A waterjet's shaft pushes forward with 7.5 kN and turns at up to 4,000 rpm. Three angular contact bearings, 80 mm outside, take that push and hand it to whatever closes the front of their housing. That closure is your part. It also holds the front grease seal.

Take the bearings' front face as zero, with forward positive. The aluminium housing ends at +3. It has an 80 mm bore, a 104 mm outside and four M6 threads, 16 mm deep, on a 92 mm circle. A coupling hub of 50 mm diameter passes through, and its neck widens to 76 mm at +66. The seal is a standard 50 x 68 x 8 lip seal, pressed in from the front.

The place is inside the hull, damp and salty. Twelve a year.

The thrust leaves the boat's bearings through this ring, so it is a structural part and not a dust cover. Each M6 screw carries 7.5 / 4 = 1.9 kN.

It is turned from 6061-T6 bar. Every face is round, and twelve a year pay for no casting. Anodising protects it.

A 4 mm spigot of 79.9 mm diameter enters the housing's bore. At nominal sizes 3 mm would bear on the outer ring just as the cap's face meets the housing. But each of the three bearings may be up to 0.25 mm narrow, so a 3 mm spigot could end 0.75 mm short and leave the outer rings loose. The fourth millimetre covers that: at assembly the spigot is faced off until the flange stands 0.02 to 0.05 mm off the housing, and the screws close that gap. Facing takes the chamfer off the spigot's edge, so the edge is broken again. It also takes the anodising off the spigot's end, so that end is greased before the cap goes on. The flange is 104 mm across, flush with the housing, and 12 mm thick. The push acts about 9.8 mm inside the screw circle, which twists the ring: 7,500 x 9.8 / 2π = 11.7 N m. Through a screw hole 274 mm³ are left, so the stress is 43 MPa. Closing a gap of 0.05 mm twists the ring too, by 0.05 / 9.8 = 0.0051 rad. With the flange's 2,592 mm⁴ at a mean radius of 43 mm, that takes 69,000 x 2,592 x 0.0051 / 43 = 21 N m, or another 77 MPa. Together they make 120 MPa, half of the 240 MPa at which 6061-T6 yields.

The seal sits in a 68 mm recess, 8 mm deep, against a 65 mm shoulder. The front face is at +15, well clear of the coupling's neck. Four 6.6 mm holes take the screws.

The model, in build123d:

```python
"""Bearing cap. z points forward from the housing's end face, which lies at +3 in the brief."""

import math
from build123d import *

BEARING = (35, 80, 63)
BEARING_HOUSING_D = 104
OUTER_SEAL = (50, 68, 8)
CAP_T = 12
CAP_PILOT_L = 4  # 3 down to bearings of full width, and 1 to face off at assembly
CAP_BOLT_R = 46


def sin(degrees):
    return math.sin(math.radians(degrees))


def cos(degrees):
    return math.cos(math.radians(degrees))


def shifted(plane, x=0, y=0, z=0):
    return Plane(origin=plane.from_local_coords((x, y, z)), x_dir=plane.x_dir, z_dir=plane.z_dir)


def ring(radius, count, start=0):
    return [(radius * cos(start + 360 * k / count), radius * sin(start + 360 * k / count)) for k in range(count)]


def each(places, points, lift=0):
    """A pattern of points on each of several places."""
    return [shifted(place, *point, lift) for place in places for point in points]


def turned(profile):
    with BuildPart() as part:
        with BuildSketch(Plane.XZ):
            Polygon(*profile, align=None)
        revolve(axis=Axis.Z)
    return part.part


def drill(plane, points, diameter, depth):
    """Holes down from a plane, in the piece that is being built."""
    with Locations(*each([plane], points)):
        Cylinder(diameter / 2, depth, align=(Align.CENTER, Align.CENTER, Align.MAX), mode=Mode.SUBTRACT)


def broken(profile, *corners, size=0.5):
    """A profile with a chamfer at each of the listed corners."""
    points = []
    for k, point in enumerate(map(Vector, profile)):
        sides = (profile[k - 1], profile[(k + 1) % len(profile)])
        points += [tuple(point + (Vector(side) - point).normalized() * size)[:2] for side in sides] if k in corners else [profile[k]]
    return points


def bearing_cap_profile():
    inside, pilot, rim, seal = (d / 2 for d in (OUTER_SEAL[1] - 3, BEARING[1] - 0.1, BEARING_HOUSING_D, OUTER_SEAL[1]))
    floor = CAP_T - OUTER_SEAL[2]
    return broken([(inside, -CAP_PILOT_L), (pilot, -CAP_PILOT_L), (pilot, 0), (rim, 0), (rim, CAP_T), (seal, CAP_T), (seal, floor), (inside, floor)], 1, 4, 5)


with BuildPart() as cap:
    add(turned(bearing_cap_profile()))
    drill(Plane.XY.offset(CAP_T), ring(CAP_BOLT_R, 4), 6.6, CAP_T)

result = cap.part
```
